The rear half of a toy robot's hollow left upper arm, closed against a front half on a flat seam.

Datum: the shoulder's centre on the seam; x outward, z up, in mm.
- Shoulder: the axis falls 19° outward. The torso has a 14.4 bore in a rib 5.4 to 7.4 inboard, with a room of 8.8 radius behind it. A 12 × 1.5 O-ring gives friction in the bore.
- Elbow: at (14.2, −23.5), with its axis rising 14.5° outward. The forearm's knuckle is 9.3 wide and 12.8 across, with 7 mm trunnions and 7 × 1 O-rings at ±7.35. Its lugs, 9.6 in radius, have their rear faces straight up when the arm is straight, and must stop at 50° forward.
- The front half has bosses at (9, 7.5) and (2.6, −13.5), with 3.9 spigots 1.2 high.
- A cap's skirt, 16.6 × 19.2, enters the outer face at (18.4, −2.9). A tab at the cap's rear edge reaches 3.4 inward past that face; along the arm it runs from 3.6 above the skirt's centre to 6.8 below.
- The arm weighs under 35 g; children force it.
- 100,000 a year.

Two friction joints at different angles meet in this shell, and both are split by the seam, so each half carries half of every bearing. It is an ABS moulding with 1.9 mm walls, drawn straight back from the seam.

At the shoulder, half of a hollow 14 mm journal carries the O-ring's groove. A half flange of 8.5 mm radius behind the torso's rib keeps the arm from pulling out. At the elbow, two cheeks leave 0.25 mm on each side of the knuckle. Their ring seats are 8.46 mm across, which squeezes the 1 mm cord by 27%, so the forearm holds its pose. A rib beside each cheek meets the forearm's lugs at 50°.

Two tubes take the front half's spigots. Screws enter from behind and bear 2.8 mm behind the seam. The window for the cap has 0.15 mm of play at its corners and widens toward the seam, so the mould can shut there.

The model, in CadQuery:

```python
"""Left upper arm back, in the whole toy's frame: the shoulder's centre is at (55.8, 0, 105.5), and y points to the rear."""

import math
import cadquery as cq

ARM_WALL = 1.9
THIN = 1.5
DRAFT, RIB_DRAFT = 1, 0.6
SHUT_OFF = 3  # lean of the edges along which a mould's halves shut on each other
PLAY = 0.15
ARM_SCREW = 2.0  # tapping screws
SPIGOT, SCREW_SEAT = 1.2, 2.8  # a boss enters its tube; the head bears this far behind the joint
LINE_WIDTH, LINE_DEPTH = 0.6, 0.35  # engraved panel lines
FAR = 200
SHOULDER_X, SHOULDER_Z, SHOULDER_DROOP, SHOULDER_R = 55.8, 105.5, 19, 18
SHOULDER = cq.Location((SHOULDER_X, 0, SHOULDER_Z), (0, 1, 0), SHOULDER_DROOP)  # x along the shoulder's axis
SHOULDER_STUB_D, SHOULDER_BORE, SHOULDER_RING_D, SHOULDER_FLANGE = 14, 9, 12, 8.5
SHOULDER_RIB = (-7.6, -5.2)
SHOULDER_TIP = -10.8
ELBOW_X, ELBOW_Z, ELBOW_SPLAY = 70, 82, 14.5
ELBOW = cq.Location((ELBOW_X, 0, ELBOW_Z), (0, 1, 0), -ELBOW_SPLAY)  # x along the elbow's axis
ELBOW_RANGE = (-10, 50)
UPPER_ARM = [
    (53.8, 87.2, 63.8, 122.3, 17.5, 2, 2),
    (57.6, 83.6, 65.5, 121.8, 17.1, 2, 2),
    (63.4, 81, 67.3, 120.8, 16.5, 2.1, 2),
    (71.2, 82.7, 68.7, 120, 15.1, 2, 2),
]
CAP_X, CAP_Z, CAP_SIZE = 9.2, 18.9, (17.2, 13.2)  # in the elbow's frame; half height and half depth
CAP_TAB = [(-3.5, 4), (-3.6, 0), (-2.4, -3.4), (5.2, -3.4), (6.8, 0), (6.7, 4)]
UPPER_LINE, UPPER_LINE_R = [(65.1, 123), (63.6, 103), (56.4, 91)], 12
UPPER_SCREWS = [(64.8, 113), (58.4, 92)]
KNUCKLE_R, KNUCKLE_HALF, KNUCKLE_WALL, CHEEK = 6.4, 4.65, 1.8, (4.9, 9.05)  # the elbow's three ribs are a fork and its knuckle
ELBOW_RING, ELBOW_RING_X, ELBOW_LUG_R = (7, 1), 7.35, 9.6  # bore and cord
ELBOW_SQUEEZE = 0.27  # of the friction rings' cord: more than the mouldings stray
TANK_HALF = (8.3, 9.6)
TANK_R = 5


def tan(degrees):
    return math.tan(math.radians(degrees))


def polar(r, degrees):
    return r * math.cos(math.radians(degrees)), r * math.sin(math.radians(degrees))


def rect(u0, v0, u1, v1):
    return [(u0, v0), (u1, v0), (u1, v1), (u0, v1)]


def placed(frame, body):
    return cq.Workplane(obj=body.val().moved(frame))


def shifted(points, by, closed=True):
    """Each corner moved to the left of the run, so that its sides stay parallel."""
    spots, out = [cq.Vector(*p) for p in points], []
    for k, p in enumerate(spots):
        sides = []
        if closed or k > 0:
            sides.append(p - spots[k - 1])
        if closed or k < len(spots) - 1:
            sides.append(spots[(k + 1) % len(spots)] - p)
        a, b = (cq.Vector(-s.y, s.x, 0).normalized() for s in (sides[0], sides[-1]))
        q = p + (a + b) * (by / (1 + a.dot(b)))
        out.append((q.x, q.y))
    return out


def inset(points, by):
    area = sum(a[0] * b[1] - a[1] * b[0] for a, b in zip(points, points[1:] + points[:1]))
    return shifted(points, math.copysign(1, area) * by)


def stroke(points, width=LINE_WIDTH):
    """The outline of a line of that width."""
    return shifted(points, width / 2, False) + shifted(points, -width / 2, False)[::-1]


def prism(points, start, end, angle):
    """An outline in x and z, drawn along y from start to end; it narrows by the draft angle, or widens if this is negative."""
    if angle < 0:  # drawn back from its wide end
        points = inset(points, abs(end - start) * tan(angle))
        start, end, angle = end, start, -angle
    return cq.Workplane("XZ", origin=(0, start, 0)).polyline(points).close().extrude(start - end, taper=angle)


def turned(profile, plane="XY", origin=(0, 0, 0)):
    """A profile of corners (radius, height), revolved about the plane's y axis."""
    return cq.Workplane(plane, origin=origin).polyline(profile).close().revolve(360, (0, 0, 0), (0, 1, 0))


def pin_x(d, x0, x1):
    return turned([(0, x0), (d / 2, x0), (d / 2, x1), (0, x1)], "YX")


def pin_y(d, at, start, end, angle):
    r = d / 2 - abs(end - start) * tan(angle)
    return turned([(0, start), (d / 2, start), (r, end), (0, end)], "XY", (at[0], 0, at[1]))


def half():
    """All that lies behind the seam."""
    return cq.Workplane().box(2 * FAR, FAR, 2 * FAR, centered=(True, False, True))


def wedge(x0, x1, reach=45):
    """A slice across x with draft on both faces, thickest at the seam."""
    return prism(rect(x0, -FAR, x1, FAR), -0.5, reach, RIB_DRAFT)


def disc(d, x0, x1):
    """A disc about the x axis whose faces have draft from the seam."""
    return pin_x(d, x0, x1).intersect(wedge(x0, x1, d / 2 + 1))


def rib(points):
    """A rib that thickens from its tip to the wall of the shell."""
    return prism(points, -2, 45, -RIB_DRAFT)


def bounds(frame, x, half_height):
    """The two ends of a section that stands across a frame's x axis."""
    low, high = ((frame * cq.Location((x, 0, z))).toTuple()[0] for z in half_height)
    return low[0], low[2], high[0], high[2]


def even(rows, count):
    """Rows at even steps, on curves that pass through the given ones and never overshoot them."""
    steps = [max(math.dist(a[:2], b[:2]), math.dist(a[2:4], b[2:4]), abs(a[4] - b[4])) for a, b in zip(rows, rows[1:])]
    rates = [[(v - u) / h for u, v in zip(a, b)] for a, b, h in zip(rows, rows[1:], steps)]
    slopes = [rates[0]]
    for a, b in zip(rates, rates[1:]):
        slopes.append([2 * p * q / (p + q) if p * q > 0 else 0 for p, q in zip(a, b)])
    slopes.append(rates[-1])
    run, out = [0], []
    for h in steps:
        run.append(run[-1] + h)
    for i in range(count):
        s = run[-1] * i / (count - 1)
        k = min(sum(r <= s for r in run), len(steps)) - 1
        t, h = (s - run[k]) / steps[k], steps[k]
        out.append([
            (1 + 2 * t) * (1 - t) ** 2 * a + t * (1 - t) ** 2 * h * p + t * t * (3 - 2 * t) * b + t * t * (t - 1) * h * q
            for a, b, p, q in zip(rows[k], rows[k + 1], slopes[k], slopes[k + 1])
        ])
    return out


def hull(rows, wall=0.0, count=10):
    """The rear half of a sculpted body, lofted through rows, and a little past the seam. With wall: the room that far inside it."""
    rows, grid, past = even(rows, count), [], 1 + wall / 4
    for x0, z0, x1, z1, depth, n0, n1 in rows:
        low, high, line = cq.Vector(x0, -past, z0), cq.Vector(x1, -past, z1), []
        for c, s in (polar(1, 15 * k) for k in range(13)):
            n = n0 if c > 0 else n1
            r = (abs(c) ** n + abs(s) ** n) ** (-1 / n)
            line.append((low + high) * 0.5 + (low - high) * (0.5 * r * c * (1 - 0.02 * r * s)) + cq.Vector(0, (depth + past) * r * s, 0))
        grid.append(line)
    wires, ends = [], []
    for i, line in enumerate(grid):
        before, after, middle = grid[max(i - 1, 0)], grid[min(i + 1, count - 1)], (line[0] + line[-1]) * 0.5
        up = (line[-1] - line[0]).normalized()
        onward = cq.Vector(up.z, 0, -up.x)
        onward = onward * math.copysign(1, onward.dot(after[6] - before[6]))
        lean = tan(DRAFT) * (1 - 2 * i / (count - 1))
        points = []
        for k, p in enumerate(line):
            across = (line[k + 1] - line[k - 1]).cross(onward).normalized() if 0 < k < 12 else up
            across = across * math.copysign(1, across.dot(p - middle))
            run = after[k] - before[k]
            q = p - across * (wall * min(math.hypot(1, run.dot(across) / run.dot(onward)), 1.6))
            points.append(q + onward * (lean * q.y))
        away = cq.Vector(0, 1, 0) + onward * lean
        tangents = [(up * 0.03 + away * s) * abs(a.y - b.y) for s, (a, b) in ((1, points[:2]), (-1, points[-2:]))]
        curve = cq.Edge.makeSpline(points, tangents=tangents, parameters=[float(k) for k in range(13)], scale=False)
        wires.append(cq.Wire.assembleEdges([curve, cq.Edge.makeLine(points[-1], points[0])]))
        if i in (0, count - 1):
            inward = (onward - cq.Vector(0, lean, 0)) * (-1 if i else 1)
            ends.append(cq.Plane(cq.Vector(middle.x, 0, middle.z), up, inward))
    body = cq.Workplane(obj=cq.Solid.makeLoft(wires))
    for end in ends if wall > 0 else []:
        body = body.intersect(cq.Workplane(end).workplane(offset=wall).rect(FAR, FAR).extrude(FAR))
    return body


ON_CAP = ELBOW * cq.Location((CAP_X, 0, CAP_Z), (0, 1, 0), 90)  # z outward, x down the arm


def upper_hull(wall=0.0):
    first = (*bounds(SHOULDER, PLAY, (-SHOULDER_R, SHOULDER_R)), SHOULDER_R, 2, 2)
    last = (*bounds(ELBOW, CAP_X, (CAP_Z - CAP_SIZE[0], CAP_Z + CAP_SIZE[0])), CAP_SIZE[1], 2, 2)
    return hull([first] + UPPER_ARM + [last], wall, 13)


def panel_line():
    x, z = UPPER_LINE[1]
    points = stroke(UPPER_LINE)
    bend = cq.selectors.BoxSelector((x - 1, z - 1, -1), (x + 1, z + 1, 1))
    sketch = cq.Sketch().polygon(points + points[:1]).vertices(bend).fillet(UPPER_LINE_R)
    return cq.Workplane("XZ", origin=(0, 2, 0)).placeSketch(sketch).extrude(-18).cut(upper_hull(LINE_DEPTH))


def stub():
    """The shoulder's hollow stub: journal, O-ring groove and half flange."""
    r, (x0, x1), ring = SHOULDER_STUB_D / 2, SHOULDER_RIB, SHOULDER_RING_D
    middle = (x0 + x1) / 2
    journal = turned(
        [
            (0, 1),
            (r, 1),
            (r, middle + 1.15),
            (ring / 2, middle + 0.95),
            (ring / 2, middle - 0.95),
            (r, middle - 1.15),
            (r, x0 - 1),
            (0, x0 - 1),
        ],
        "YX",
    )
    flange = disc(2 * SHOULDER_FLANGE, SHOULDER_TIP, x0 - PLAY)
    return placed(SHOULDER, journal.union(flange).intersect(half()))


def elbow_stop():
    """The rib that one of the knuckle's lugs meets at that end of the bend."""
    angle = ELBOW_RANGE[1]
    (z0, y0), (z1, y1) = polar(KNUCKLE_R + 0.25, angle), polar(ELBOW_LUG_R + 1, angle)
    face = cq.Workplane("YZ").polyline([(y0, z0), (y1, z1), (20, z1 + 0.2), (20, z0 - 0.2)]).close().extrude(CHEEK[1])
    return face.intersect(rib(rect(KNUCKLE_HALF - KNUCKLE_WALL + 0.1, 0, CHEEK[0] + 1, 20)))


def tab_notch():
    """The notch for a cap's tab; it opens into the skirt's window, which runs on to the seam."""
    return placed(ON_CAP, prism(inset(CAP_TAB, -PLAY), 6, 20, -RIB_DRAFT))


def fork_room():
    """The gap of the elbow's fork, with its bores and O-ring grooves."""
    (ring, cord), x = ELBOW_RING, ELBOW_RING_X
    fork = disc(2 * KNUCKLE_R + 3.4, -CHEEK[0], CHEEK[0]).union(pin_x(ring + 0.25, -x, x))
    for s in (1, -1):
        fork = fork.union(disc(ring + 2 * (1 - ELBOW_SQUEEZE) * cord, s * x - cord / 2 - 0.25, s * x + cord / 2 + 0.25))
    return placed(ELBOW, fork)


def stub_way():
    return placed(SHOULDER, pin_x(SHOULDER_BORE, SHOULDER_TIP - 3, 2.8))


def skirt_window():
    """The window for the cap's skirt: its corners locate, and its sides lean out toward the seam."""
    x, y, r = TANK_HALF[0] + PLAY, TANK_HALF[1] + PLAY, TANK_R + PLAY
    far, seam = x - r * tan(SHUT_OFF), x + (y - r) * tan(SHUT_OFF)
    points = [(far, -y), (seam, 0), (far, y), (-far, y), (-seam, 0), (-far, -y)]
    sketch = cq.Sketch().polygon(points + points[:1]).vertices("<Y or >Y").fillet(r)
    return placed(ON_CAP, cq.Workplane("XY", origin=(0, 0, -2.8)).placeSketch(sketch).extrude(5.8))


def cheeks():
    outline = (
        cq.Workplane()
        .box(FAR, 2 * KNUCKLE_R, 4.8, centered=(True, True, False))
        .union(pin_x(2 * KNUCKLE_R, -FAR / 2, FAR / 2))
    )
    return placed(ELBOW, outline.intersect(wedge(-CHEEK[1], CHEEK[1]))).intersect(half())


def arm_room():
    """The hollow of the shell, less its tubes and ribs."""
    room = upper_hull(ARM_WALL)
    for at in UPPER_SCREWS:
        room = room.cut(pin_y(2 * ARM_SCREW + 3, at, -2, 45, -RIB_DRAFT))
    cheek = rib(rect(CHEEK[0] + 0.1, -2, CHEEK[1] + 0.05, KNUCKLE_R + 0.1))
    room = room.cut(placed(ELBOW, cheek.mirror("YZ", union=True)))
    x, z = UPPER_SCREWS[0]
    return room.cut(rib(rect(x - 6, z - 1.2, x, z + 2.8)))


def finish_tubes(arm, screws, d):
    """The socket, screw hole and well of each tube."""
    for x, z in screws:
        socket = [(0, -1), (d + 0.1, -1), (d + 0.1, SPIGOT), (d / 2 + PLAY, SPIGOT), (d / 2 + PLAY, 4), (0, 4)]
        arm = arm.cut(turned(socket, "XY", (x, 0, z)))
        # Room for each screw's head and driver
        arm = arm.cut(pin_y(2 * d + 0.4, (x, z), SCREW_SEAT, 48, -RIB_DRAFT))
    return arm


def upper_arm():
    arm = upper_hull().cut(panel_line()).intersect(half())
    arm = arm.union(stub()).cut(arm_room()).union(cheeks())
    arm = arm.cut(fork_room()).cut(stub_way()).cut(skirt_window()).cut(tab_notch())
    stops = placed(ELBOW, elbow_stop().mirror("YZ", union=True))
    arm = arm.union(stops.intersect(upper_hull(THIN / 2)))
    return finish_tubes(arm, UPPER_SCREWS, ARM_SCREW)


result = upper_arm()
```
